This deck holds a small winch's gear shafts in line. Datum: centre of its lower seam, z up, mm. Case 40.5 x 20.2; upper seam z 4.9. Rebates 0.7 deep: 39.16 x 18.86 above, 39.3 x 19 below. Case screws, 2 mm, at (±17.85, ±7.7). On y = 0:
- x 10.25: 8 mm bush, z -0.9 to 3.1, 150 N.
- x -0.5: 2 mm pin, foot z 1.7, carrying a 14.2 mm wheel, z 3.35 to 4.65.
- x -9.5: 2 mm pin, foot z 5.7, under a gear cupped 7.4 wide, ceiling z 7.45.
- x -8.9: motor, face z 0.8, boss 5 mm, M1.6 screws at y ±5.6, 3.84 mm pinion up to z 4.8, meshing with that wheel.

Below: sensor box, top z -1.8, collar 5.98 mm at x 10.25, 1.7 mm screws at (13.55, 6.4), (6.95, -6.4).

Centres may err 0.07; our mouldings hold 0.1. 15,000 yearly.

The second pin stands only 0.6 mm from the motor's axis, so its seat has to sit above the motor pinion. I bridge the pinion with a hood, 6.8 mm outside, with a 4.3 mm room that clears the pinion by 0.23 mm a side. It is cut open toward the wheel so that the teeth can meet, and it fits inside the gear's cup.

Glass-filled nylon, moulded by straight pull, gives hood, floor and bosses in one piece. Moulded positions are too coarse for the gears, so the seats are milled afterwards: 5.01 mm for the motor's boss, 1.98 mm for the pins and 7.94 mm for the bush. The hood hides the motor's seat from above, so that one is milled from below.

The floor is 1.2 mm thick. Under the bush a 6 mm bore centres the sensor box's collar, and a bar reaches down to its two screws. The collar has only 0.02 mm of play, so this bore is milled too, in one setting with the bush's seat. Lips of 39.1 x 18.8 mm locate both halves of the case. The upper one has only 0.06 mm of play in its rebate, so it is milled with the seats; the lower one has 0.2 mm and stays as moulded.

The model, in CadQuery:

```python
"""Gear deck. Origin: the middle of the face that sits on the sleeve, at the lower seam. Only its edge shows.
Every Z_ is a height above the winch's base, which lies 21.6 below the origin."""

import math
import cadquery as cq

CASE_L, CASE_W, CASE_R = 40.5, 20.2, 1.3
Z_DECK = 21.6
Z_COVER = 26.5
DRAFT = 0.6
WALL, INSIDE_R = 1.2, 0.3
LEAD_IN = 0.3
LIP_L, LIP_W, LIP_H, LIP_T = 39.1, 18.8, 0.7, 0.8  # locating lip in each seam
SCREW_X, SCREW_Y, SCREW_BOSS_R = 17.85, 7.7, 1.8  # case screws
SCREW_CLEAR = 2.2
PIN_BOSS_D = 4.2
PROFILE_R = 0.4


class Gear:
    def __init__(self, module, teeth, shift, backlash, angle=20):
        self.module, self.teeth, self.shift = module, teeth, shift
        self.backlash, self.angle = backlash, angle


SHIFT, PINION_PLAY, WHEEL_PLAY = 0.4, 0.02, 0.06  # each mesh bears centres that are 0.07 off
MOTOR_PINION, WHEEL_1 = Gear(0.3, 10, SHIFT, PINION_PLAY), Gear(0.3, 46, -SHIFT, WHEEL_PLAY)
PINION_2, WHEEL_3 = Gear(0.4, 10, SHIFT, PINION_PLAY), Gear(0.4, 35, -SHIFT, WHEEL_PLAY)
PINION_3, OUTPUT_WHEEL = Gear(0.5, 10, SHIFT, PINION_PLAY), Gear(0.5, 33, -SHIFT, WHEEL_PLAY)


def centres(pinion, wheel):
    return pinion.module * (pinion.teeth + wheel.teeth) / 2


def tip_d(gear):
    return gear.module * (gear.teeth + 2 + 2 * gear.shift)


OUTPUT_X = 10.25
CENTRE_X = OUTPUT_X - centres(PINION_3, OUTPUT_WHEEL)
SECOND_X = CENTRE_X - centres(PINION_2, WHEEL_3)
MOTOR_X = CENTRE_X - centres(MOTOR_PINION, WHEEL_1)
END_PLAY = 0.05
GEAR_ROOM, GEAR_EDGE = 0.25, 0.15
SEAT_PRESS = 0.06
PUSH = 0.01
PIN_PRESS = 0.02
PIN_D = 2
Z_CENTRE_PIN = 23.3
Z_SECOND_PIN = 27.3
PIN_SEAT_D = PIN_D - PIN_PRESS  # the pins are pressed into the deck, and the cover onto them
Z_WHEEL_1 = 24.95
Z_WHEEL_2 = 26.6
CUP_DEPTH = 2.45
PIN_SEATS = [(CENTRE_X, Z_CENTRE_PIN, Z_WHEEL_1 - END_PLAY), (SECOND_X, Z_SECOND_PIN, Z_WHEEL_2 + CUP_DEPTH - END_PLAY)]  # in the deck: x, floor and mouth
BUSH_OD = 8
BUSH_H = 4
Z_BUSH = 20.7
Z_MOTOR = 22.4  # the floor's underside
Z_FLOOR = Z_MOTOR + WALL
HOOD_D, HOOD_ROOM_D, Z_HOOD_ROOF = 6.8, 4.3, 26.7  # bridges the motor pinion and carries the second pin
BUSH_BOSS_D, PILOT_BORE = 10.2, 6  # the bore under the bush centres the feedback gearbox
POST_D = 3.6
Z_LID = 18.7
LID_T = 1.1
BOX_MOUNTS = [(3.3, 6.4), (-3.3, -6.4)]
BOX_SCREW_CLEAR = 1.9
MOTOR_BOSS_D = 5
MOTOR_SEAT_D = MOTOR_BOSS_D + PUSH  # milled in the deck; it sets the centres of the first mesh
MOTOR_SCREW_Y = 5.6
MOTOR_SCREW_CLEAR = 1.8


def level(z):
    return cq.Workplane("XY", origin=(0, 0, z))


def rounded(length, width, r):
    return cq.Sketch().rect(length, width).vertices().fillet(r)


def lip_room(z, top, taper=0):
    """The inside of a lip from z up to top, with a boss left round each case screw. It narrows downward by the taper."""
    length, width, high = LIP_L - 2 * LIP_T, LIP_W - 2 * LIP_T, top - z
    foot_r = SCREW_BOSS_R + high * math.tan(math.radians(taper))
    boss_size = 2 * SCREW_BOSS_R + 2 * foot_r
    bosses = (
        cq.Sketch()
        .rarray(2 * (SCREW_X + SCREW_BOSS_R), 2 * (SCREW_Y + SCREW_BOSS_R), 2, 2)
        .rect(boss_size, boss_size)
        .reset()
        .vertices()
        .fillet(foot_r)
    )
    middle = (
        level(z)
        .rect(2 * SCREW_X + PROFILE_R, 2 * SCREW_Y + PROFILE_R)
        .extrude(high)
        .cut(level(z).placeSketch(bosses).extrude(high, taper=taper))
    )
    along = level(top).placeSketch(rounded(length, 2 * (SCREW_Y - SCREW_BOSS_R), PROFILE_R)).extrude(-high, taper=taper)
    across = level(top).placeSketch(rounded(2 * (SCREW_X - SCREW_BOSS_R), width, PROFILE_R)).extrude(-high, taper=taper)
    return along.union(across).union(middle)


high, under, floor = Z_COVER - Z_DECK, Z_MOTOR - Z_DECK, Z_FLOOR - Z_DECK
bush, lid = Z_BUSH - Z_DECK, Z_LID + LID_T - Z_DECK
boss_top, hood_top = (mouth - Z_DECK for *_, mouth in PIN_SEATS)

lips = (  # lips into sleeve and cover
    level(-LIP_H)
    .placeSketch(rounded(LIP_L, LIP_W, CASE_R))
    .extrude(high + 2 * LIP_H)
    .faces("|Z")
    .edges()
    .chamfer(GEAR_EDGE)
)
deck = (
    level(0)
    .placeSketch(rounded(CASE_L, CASE_W, CASE_R))
    .extrude(high, taper=DRAFT)
    .union(lips)
    .cut(lip_room(floor, high + LIP_H, DRAFT).faces("<Z").edges().fillet(INSIDE_R))
    .cut(lip_room(-LIP_H, under))
)

hood = (  # hood, open toward wheel 1
    cq.Sketch()
    .push([(SECOND_X, 0)])
    .circle(HOOD_D / 2)
    .reset()
    .push([(CENTRE_X, 0)])
    .circle(tip_d(WHEEL_1) / 2 + GEAR_ROOM, mode="s")
    .reset()
)
motor = cq.Vector(MOTOR_X, 0, under)
deck = (
    deck.union(level(floor).placeSketch(hood).extrude(hood_top - floor, taper=DRAFT))
    .cut(level(under).pushPoints([(MOTOR_X, 0)]).circle(MOTOR_SEAT_D / 2).extrude(WALL))
    .cut(cq.Workplane(obj=cq.Solid.makeCone(MOTOR_SEAT_D / 2 + LEAD_IN, MOTOR_SEAT_D / 2, LEAD_IN, motor)))
    .cut(cq.Workplane(obj=cq.Solid.makeCone(HOOD_ROOM_D / 2 + END_PLAY, HOOD_ROOM_D / 2, Z_HOOD_ROOF - Z_MOTOR, motor)))
    .cut(
        level(under)
        .pushPoints([(MOTOR_X, -MOTOR_SCREW_Y), (MOTOR_X, MOTOR_SCREW_Y)])
        .circle(MOTOR_SCREW_CLEAR / 2)
        .extrude(WALL)
    )
    .union(level(floor).pushPoints([(CENTRE_X, 0)]).circle(PIN_BOSS_D / 2).extrude(boss_top - floor))
)
for x, foot, mouth in PIN_SEATS:
    deck = (
        deck.copyWorkplane(level(mouth - Z_DECK))
        .pushPoints([(x, 0)])
        .cskHole(PIN_SEAT_D, PIN_D + 2 * GEAR_EDGE, 90, mouth - foot)
    )

mounts = [(OUTPUT_X + x, y) for x, y in BOX_MOUNTS]
mount_x, mount_y = BOX_MOUNTS[0]
bar = (  # bar that carries the feedback gearbox
    level(lid)
    .pushPoints([(OUTPUT_X, 0)])
    .slot2D(2 * math.hypot(mount_x, mount_y) + POST_D, POST_D, math.degrees(math.atan2(mount_y, mount_x)))
    .extrude(under - lid)
)
deck = (
    deck.union(bar)
    # seat of the bush
    .union(level(lid).pushPoints([(OUTPUT_X, 0)]).circle(BUSH_BOSS_D / 2).extrude(under - lid))
    .union(level(floor).pushPoints([(OUTPUT_X, 0)]).circle(BUSH_BOSS_D / 2).extrude(bush + BUSH_H - floor))
    .copyWorkplane(level(bush + BUSH_H))
    .pushPoints([(OUTPUT_X, 0)])
    .cskHole(BUSH_OD - SEAT_PRESS, BUSH_OD + 2 * LEAD_IN, 90, BUSH_H)
    .copyWorkplane(cq.Workplane(cq.Plane((OUTPUT_X, 0, lid), (1, 0, 0), (0, 0, -1))))
    .pushPoints([(0, 0)])
    .cskHole(PILOT_BORE, PILOT_BORE + 2 * GEAR_EDGE, 90, bush - lid)
    .copyWorkplane(level(hood_top))
    .pushPoints(mounts)
    .hole(BOX_SCREW_CLEAR)
    .copyWorkplane(level(hood_top))
    .rarray(2 * SCREW_X, 2 * SCREW_Y, 2, 2)
    .hole(SCREW_CLEAR)
)

result = deck
```
